Lower half of a folding propeller's hub on a spraying drone. Heights count from the motor's top face.

- Motor: a shaft head of 15.95 mm stands 2 mm proud; four M3 threads lie on a 23 mm circle, two of them in line with the blades. Motors with four M3 on a 32 mm circle, turned 45 degrees, should fit too.
- Blades: two pins of 7.9 mm, 33 mm either side of the axis, come down from an upper plate whose underside is at 18.5. They end at 7.5 with a 0.5 mm bevel and are tapped M4 from below.
- Each blade's 26 mm eye and washers fill 10.3 to 18.5. A 16 mm wave washer underneath sets the friction, whatever the bolt's torque.
- Each blade pulls outward with 2.1 kN, half of it on this piece. Torque: 6 N m.
- 7,200 a year.

Each pin must end on metal, so that its bolt can be tightened hard while the blade stays free. The yoke gives it an 8 mm seat with a floor at 7.5. A 17 mm recess above holds the wave washer. That leaves 2 mm of seat wall, of which the pin's bevel takes 0.5: 1.05 kN on 7.9 x 1.5 mm is 89 MPa, which 6061 bears. A small boss under each eye thickens the floor for the bolt's head.

The arms are 4 mm thick and 20 mm wide at the waist, about 13 MPa in tension. The middle is a 32 mm column for the four M3 screws, centred by a 16 mm register on the shaft's head. It stops at 18.2, just short of the upper plate, which therefore stands on its pins alone. Four flutes lighten the column and make way for screws on the larger circle, with holes in the 39 mm foot.

The yoke is milled from flat bar in two set-ups.

CAD program (FreeCAD, mm):

```python
"""Hub yoke."""

import math
import FreeCAD as App
import Part
from FreeCAD import Vector

CLEAR = {3: 3.4, 4: 4.5, 5: 5.5}    # ISO 273 clearance holes
TIGHT_M3 = 3.2                      # where the screw also locates
HUB_PCD = 23
SHAFT_HEAD_D = 16
SHAFT_HEAD_H = 2
PIVOT_R = 33
EYE_D = 26
WAIST_W = 20
WAIST_BLEND = 5.5
YOKE_T = 4
BLADE_ROOT_T = 6.2
WASHER_T = 1
BLADE_PLAY = 0.3
FOOT_D, FOOT_T, YOKE_ARM_Z, EYE_BOSS = 39, 2.5, 6, (14, 1.5)      # the yoke's round foot, its arms' underside, and the seat of a bolt under each eye
YOKE_ARM_TOP = YOKE_ARM_Z + YOKE_T
YOKE_H = YOKE_ARM_TOP + BLADE_ROOT_T + 2 * WASHER_T + BLADE_PLAY
COLUMN_D, COLUMN_H, COLUMN_SHOULDER, COLUMN_BORE, COLUMN_FLUTE_D = 32, YOKE_H - 0.3, 3, 12, 8
HUB_SCREW_Z = 14.7
HUB_CBORE = 6
REGISTER_DEPTH = SHAFT_HEAD_H + 0.5
WAVE_SEAT = (17, 0.5)
PIVOT_SEAT = (8, 2.5)


def polar(radius, angle, offset=0):
    """The point at a radius along a direction, moved to its left by offset."""
    a = math.radians(angle)
    return radius * math.cos(a) - offset * math.sin(a), radius * math.sin(a) + offset * math.cos(a)


def bores(places, d, depth):
    """Plain holes that go down from each place."""
    return [Part.makeCylinder(d / 2, depth, p - Vector(0, 0, depth)) for p in places]


def over(points, z):
    return [Vector(x, y, z) for x, y in points]


HUB_SCREWS = [polar(HUB_PCD / 2, 90 * i) for i in range(4)]
HUB_FLUTES = [polar(COLUMN_D / 2, 45 + 90 * i) for i in range(4)]
HUB_EYES = [(-PIVOT_R, 0), (PIVOT_R, 0)]


def hub_outline():
    """Two eyes on a waist."""
    eye = EYE_D / 2
    # centre of the blend between the waist and an eye
    y = WAIST_W / 2 + WAIST_BLEND
    x = PIVOT_R - math.sqrt((eye + WAIST_BLEND) ** 2 - y ** 2)
    turn = math.atan2(y, PIVOT_R - x)
    middle = (turn + math.pi / 2) / 2
    blend = [(x, WAIST_W / 2),
             (x + WAIST_BLEND * math.cos(middle), y - WAIST_BLEND * math.sin(middle)),
             (PIVOT_R - eye * math.cos(turn), eye * math.sin(turn))]

    # counterclockwise, one eye and one side of the waist at a time
    edges = []
    for s in (1, -1):
        start, mid, end = [Vector(s * px, -s * py, 0) for px, py in blend]
        start2, mid2, end2 = [Vector(s * px, s * py, 0) for px, py in blend]
        edges += [Part.LineSegment(Vector(-start.x, start.y, 0), start).toShape(),
                  Part.Arc(start, mid, end).toShape(),
                  Part.Arc(end, Vector(s * (PIVOT_R + eye), 0, 0), end2).toShape(),
                  Part.Arc(end2, mid2, start2).toShape()]
    return Part.Face(Part.Wire(edges))


shoulder = COLUMN_H - COLUMN_SHOULDER
column = Part.makeCylinder(COLUMN_D / 2, shoulder).fuse(
    Part.makeCone(COLUMN_D / 2, COLUMN_D / 2 - COLUMN_SHOULDER, COLUMN_SHOULDER, Vector(0, 0, shoulder)))
column.rotate(Vector(0, 0, 0), Vector(0, 0, 1), 45)      # puts the seam in a flute

# the foot carries the waist and the column up to the arms' underside
waist = Part.makeBox(2 * PIVOT_R, WAIST_W, COLUMN_H, Vector(-PIVOT_R, -WAIST_W / 2, 0))
around = Part.makeCylinder(FOOT_D / 2 + 1, YOKE_ARM_Z - FOOT_T, Vector(0, 0, FOOT_T)).cut(waist).cut(column)
foot = Part.makeCylinder(FOOT_D / 2, YOKE_ARM_Z).cut(around)

arms = hub_outline().extrude(Vector(0, 0, YOKE_T))
arms.translate(Vector(0, 0, YOKE_ARM_Z))
bosses = [Part.makeCylinder(EYE_BOSS[0] / 2, EYE_BOSS[1], p)
          for p in over(HUB_EYES, YOKE_ARM_Z - EYE_BOSS[1])]
yoke = foot.multiFuse([column, arms] + bosses)

flute = Part.makeCylinder(COLUMN_FLUTE_D / 2, COLUMN_H, Vector(COLUMN_D / 2, 0, FOOT_T))
for i in range(4):
    yoke = yoke.cut(flute.rotated(Vector(0, 0, 0), Vector(0, 0, 1), 45 + 90 * i))
yoke = yoke.removeSplitter()

yoke = yoke.cut(Part.makeCylinder(COLUMN_BORE / 2, COLUMN_H))
yoke = yoke.cut(Part.makeCylinder(SHAFT_HEAD_D / 2, REGISTER_DEPTH))      # centres on the shaft's head
for d, depth in (TIGHT_M3, COLUMN_H), (HUB_CBORE, COLUMN_H - HUB_SCREW_Z):
    yoke = yoke.cut(bores(over(HUB_SCREWS, COLUMN_H), d, depth))
yoke = yoke.cut(bores(over(HUB_FLUTES, FOOT_T), CLEAR[3], FOOT_T))      # for motors with the larger screw circle
for d, depth in (WAVE_SEAT, PIVOT_SEAT, (CLEAR[4], YOKE_T + EYE_BOSS[1])):
    yoke = yoke.cut(bores(over(HUB_EYES, YOKE_ARM_TOP), d, depth))

result = yoke
Part.show(result)
```
